The front half of a drone's tilting camera housing meets its back half in a plane through the tilt axis. With x along that axis and y up, it turns in 7.15 mm bearings in a fixed yoke, itself split through the axis, whose cheeks begin at x = ±18, and swings from level to straight down below a plate 17 mm above the axis. Inside go a 7 x 7 x 3.8 mm camera, with a 5.8 mm lens at y = -7.2 and a 3 mm wide tab that stands 1.2 mm out at its top, and a 6.2 mm thick servo spanning x from -3.6 to 10.9 and y from -3.3 to 10.2, whose output leaves through one bearing on a 4.8 mm shaft while seven 0.5 mm leads leave through the other; two 0.5 mm clear panes, about 20 and 16 mm wide, cover the face above and below the axis, and the back half has screw towers at (-8.2, 7.6) and (7.2, -7.6).

Splitting the housing on the tilt axis gives each half a half-journal, so the mould needs no slides. The yoke is split there too, so the closed head is laid into its bearings. It is ABS with 1.2 mm walls, 0.9 mm in the journals.

The journals are 6.9 mm across, 0.25 mm under the bearings, and bored 5.1 mm. That clears the 4.8 mm shaft on one side and passes the leads on the other. Drums 15 mm across fill the space beside the head and stop 0.3 mm short of the cheeks.

The face is 12 mm ahead of the axis. Two recesses, 2.6 mm deep with sloping sides, take the panes and keep them from scratches. Behind the lower one a 6 mm hole takes the lens, and two ribs keep the camera square; the upper recess has only a shallow round dish, for looks. With these alone the camera would also go in upside down: its tab then overlaps the lower wall by only 0.05 mm, and the lens has 0.06 mm of play in its hole. So a third rib, 1 mm thick and as tall as the other two, stands at x = 0 from the lower wall up to y = -10.78; it stops the tab by 1.1 mm. Notched ribs hold the servo. Two bosses stand 0.8 mm into the back half's towers, which aligns the halves.

CAD program (CadQuery, mm):

```python
"""Camera head front."""

import math
import cadquery as cq

WALL = 1.2
DRAFT = 1
PILOT_D = 1.35
BOSS_D = 3.6
SPIGOT = 0.8
CAMERA_SIZE = 7
LENS_D = 5.8
HEAD_HALF = [(12.3, -13.5, 4.2), (13.8, 2, 10), (13.8, 11.8, 3), (11, 14.6, 3)]
HEAD_FRONT = 12
HEAD_FACET = 7.5
RECESS = 2.6
HEAD_WINDOWS = [[(9.3, 0.9, 2), (11.4, 12.6, 2.4)], [(8.7, -12, 2.4), (9.2, -0.6, 2)]]
DRUM_D = 15
CHEEK_IN = 18
JOURNAL_D, JOURNAL_END, JOURNAL_BORE = 6.9, 19.5, 5.1  # the bore at +x turns clear of the servo's shaft
HEAD_SCREWS, LENSES = [(-8.2, 7.6), (7.2, -7.6)], [(-3.6, 6.8), (0, -7.2)]
SERVO = (-3.6, 10.9, -3.3, 10.2, 6.2)


def slope(degrees):
    return math.tan(math.radians(degrees))


def across(half):
    """A symmetric outline from its corners on the +x side."""
    return [*half, *[(-x, y, r) for x, y, r in half[::-1]]]


def edges_across(sides, last, first):
    """One value for each edge of a symmetric outline."""
    return [*sides, last, *sides[::-1], first]


def outline(corners, inset=0, z=0):
    """A closed wire through corners (x, y, radius), moved inward by one inset, or by one for each edge."""
    count = len(corners)
    insets = inset if isinstance(inset, list) else [inset] * count
    points = [cq.Vector(x, y, z) for x, y, _ in corners]
    ways = [(points[(i + 1) % count] - points[i]).normalized() for i in range(count)]
    inward = [cq.Vector(-w.y, w.x, 0) for w in ways]
    bends = []
    for i, corner in enumerate(corners):
        a, b = ways[i - 1], ways[i]
        p, q = points[i] + inward[i - 1] * insets[i - 1], points[i] + inward[i] * insets[i]
        tip = p + a * ((q - p).cross(b).z / a.cross(b).z)
        radius = max(corner[2] - (insets[i - 1] + insets[i]) / 2, 0.3)
        half = a.getAngle(b) / 2
        run = radius * math.tan(half)
        middle = tip + (b - a).normalized() * (radius * (1 / math.cos(half) - 1))
        bends.append((tip - a * run, middle, tip + b * run))
    edges = []
    for (start, middle, end), following in zip(bends, bends[1:] + bends[:1]):
        edges.append(cq.Edge.makeThreePointArc(start, middle, end))
        edges.append(cq.Edge.makeLine(end, following[0]))
    return cq.Wire.assembleEdges(edges)


def tier(corners, levels):
    """A solid through an outline at several levels (height, inset)."""
    return cq.Workplane(obj=cq.Solid.makeLoft([outline(corners, inset, z) for z, inset in levels], True))


def prism(corners, z0, z1, draft=DRAFT):
    """An outline drawn from z0 to z1; it narrows on the way by the draft."""
    return tier(corners, [(z0, 0), (z1, abs(z1 - z0) * slope(draft))])


def pin(at, d, z0, z1, draft=DRAFT):
    """A round boss or core pin, d across at z0, that narrows toward z1."""
    height = abs(z1 - z0)
    cone = cq.Solid.makeCone(
        d / 2, d / 2 - height * slope(draft), height, cq.Vector(*at, z0), cq.Vector(0, 0, z1 - z0)
    )
    return cq.Workplane(obj=cone)


def block(x0, x1, y0, y1, z0, z1, draft=DRAFT):
    """A rib, pad or pocket of those sizes at z0, narrowing toward z1."""
    length, width, inset = x1 - x0, y1 - y0, abs(z1 - z0) * slope(draft)
    return (
        cq.Workplane("XY", origin=((x0 + x1) / 2, (y0 + y1) / 2, z0))
        .rect(length, width)
        .workplane(offset=z1 - z0)
        .rect(length - 2 * inset, width - 2 * inset)
        .loft(ruled=True)
    )


def boss(at, tip, root):
    return pin(at, BOSS_D, tip, root, -0.6)


def pilot(at, mouth, depth):
    return pin(at, PILOT_D + 0.05, mouth - 1, mouth + depth, 0.6)


def head_front_shape(wall=0):
    if wall:
        return tier(across(HEAD_HALF), [(-1, wall - 0.03), (HEAD_FRONT - RECESS - wall, wall + 0.45)])
    levels = [(0, 0), (HEAD_FACET, 0.25), (HEAD_FRONT, edges_across([1.5, 1.3, 1], 0.8, 0.65))]
    return tier(across(HEAD_HALF), levels).faces(">Z").edges().fillet(0.6)


def camera_pocket(z0, z1):
    """Ribs beside the square body of a camera; they keep it square, and its tab stops it from going in sideways."""
    half = CAMERA_SIZE / 2 + 0.08
    return block(half, half + 1, 0.4 - half, half - 0.4, z1, z0, -0.6).mirror("YZ", union=True)


def along_x(d, x0, x1):
    return cq.Workplane("YZ", origin=(x0, 0, 0)).circle(d / 2).extrude(x1 - x0)


def trunnions(wall=0):
    """One half of the drums and journals on both sides of the head; with a wall, the room inside them."""
    start = -1 if wall else 0
    drum = along_x(DRUM_D - 2 * wall, 9, CHEEK_IN).intersect(
        block(0, CHEEK_IN - 0.3 - wall, -10, 10, start, 10)
    )
    journal = along_x(JOURNAL_BORE if wall else JOURNAL_D, 10, JOURNAL_END + 2).intersect(
        block(0, JOURNAL_END + wall, -10, 10, start, 10)
    )
    return drum.union(journal).mirror("YZ", union=True)


def head_front_outside():
    front = head_front_shape().union(trunnions())
    for window in HEAD_WINDOWS:
        front = front.cut(prism(across(window), HEAD_FRONT + 0.1, HEAD_FRONT - RECESS, draft=20))
    return front.cut(pin(LENSES[0], 7, HEAD_FRONT - RECESS + 0.1, HEAD_FRONT - RECESS - 0.2, 45))


def servo_cradle(floor):
    """Ribs that take the servo's case."""
    x0, x1, y0, y1, thick = SERVO
    pocket = block(x0 - 0.1, x1 + 2, y0 - 0.05, y1 + 0.05, thick / 2, -1, -DRAFT)
    ribs = [
        block(x1 - 3.5, x1 - 2.5, y0 - 1.4, y1 + 1.4, 0, floor, -0.6),
        block(x0 - 1.1, x0 + 2, 2, 3, 0, floor, -0.6),
    ]
    return [rib.cut(pocket) for rib in ribs]


floor = HEAD_FRONT - RECESS - WALL
front = head_front_outside().cut(head_front_shape(WALL)).cut(trunnions(WALL))
for rib in servo_cradle(floor + 0.3):
    front = front.union(rib)
for at in HEAD_SCREWS:
    front = front.union(boss(at, -SPIGOT, floor + 0.3))
front = front.union(camera_pocket(floor + 0.3, floor - 2.5).translate((*LENSES[1], 0)))
# rib on the lower wall that stops the tab of a camera put in upside down
front = front.union(
    block(
        -0.5, 0.5, HEAD_HALF[0][1] + WALL, LENSES[1][1] - CAMERA_SIZE / 2 - 0.08, floor - 2.5, floor + 0.3, -0.6
    )
)
for at in HEAD_SCREWS:
    front = front.cut(pilot(at, -SPIGOT, 7))
front = front.cut(pin(LENSES[1], LENS_D + 0.2, floor - 1, floor + 2))

result = front
```
